Backlash in a robot's gearbox has to be set to 0.02 mm at assembly, although the bores in its aluminium castings vary. The gear shaft runs in two roller bearings with C4 clearance, 52 mm outside and 15 mm wide, and one of these pieces fills the space between each bearing and a casting bore of 59.97 mm. It must let the shaft's centre move 0.15 mm towards or away from the output wheel. Seen from the shaft, the motor's pinion lies 95° round from that wheel, and its mesh must never become tighter. The casting bores will be placed to suit. Each bearing presses with up to 16 kN at peaks, the case reaches 65 °C, and the setting must not creep. With two in each robot, 1,200 are needed a year.

A ring with its bore off centre does the setting without extra parts: it is turned to the right angle and pressed in. The bore stands 0.2 mm off the outside. Starting with the offset towards the motor's pinion, a turn of up to 52° moves the shaft 0.15 mm towards or away from the wheel. It also draws the shaft up to 0.08 mm back from the pinion, so that mesh can only loosen.

The ring is turned from C45, and the bore is ground off centre to 51.98 mm, which grips the bearing by 0.02. Pressing the ring into the casting closes the bore by about 0.02 more, so the bearing, which goes in afterwards, is gripped by about 0.04; its C4 clearance allows for this. The wall runs from 3.8 to 4.2 mm.

Friction alone holds the angle, so the outside is 60.02 mm, 0.05 larger than its bore. Warming to 65 °C costs about 0.03 of that, and some grip remains. At 16 kN the aluminium sees 16,000 / (60 × 13) = 21 MPa between the chamfers. Both ends have chamfers for pressing in.

A line etched across each end face, 0.5 mm wide and 0.1 deep, marks the thinnest wall, which is the side that the shaft moves to. Without it nothing would show where the offset points: 0.2 mm is too little to judge by eye, and a ring pressed in half a turn out would set the shaft 0.4 mm off its place. Only one end shows once the ring is in its bore, so both carry the line and either may face out.

The part in FreeCAD (millimetres):

```python
"""Layshaft eccentric."""

import FreeCAD as App
import Part
from FreeCAD import Vector

TIGHT = 0.04  # half of it is added to the outside's 60; the casting bore is 0.03 under 60, which makes a grip of 0.05
THROW = 0.2  # how far the bore's centre stands off the outside's


def journal(d):
    """The diameter of a shaft that a bearing ring is pressed on (k5 to m5)."""
    return round(d + (0.01 if d < 50 else 0.02 if d < 100 else 0.03), 2)


def seat(d):
    """The diameter of a bore that a bearing ring is pressed into (M7)."""
    return round(2 * d - journal(d), 2)


LAY_SEAT_D = 60


def sleeve(bore, d, start, end, lead):
    """A ring, with a lead-in on each edge."""
    base = Vector(0, 0, start)
    ring = Part.makeCylinder(d / 2, end - start, base).cut(Part.makeCylinder(bore / 2, end - start, base))
    return ring.makeChamfer(lead, [e for e in ring.Edges if isinstance(e.Curve, Part.Circle)])


def eccentric(blank, d, start, end):
    """A turned blank with one round that is ground off centre, toward x."""
    return blank.cut(Part.makeCylinder(d / 2, end - start, Vector(THROW, 0, start)))


LAY_THROW = (seat(52), 0, 15)
SWELL = 2 * THROW + 0.1
LAY_ECCENTRIC = sleeve(LAY_THROW[0] - SWELL, LAY_SEAT_D + TIGHT / 2, *LAY_THROW[1:], 1)  # tighter than a bearing, so that it keeps its angle

LINE_W, LINE_DEPTH = 0.5, 0.1  # etched across both ends at the thinnest wall, to show where the offset points

marked = eccentric(LAY_ECCENTRIC, *LAY_THROW)
for start in (LINE_DEPTH - 1, LAY_THROW[2] - LINE_DEPTH):
    marked = marked.cut(Part.makeBox(6, LINE_W, 1, Vector(25, -LINE_W / 2, start)))

result = marked
Part.show(result)
```
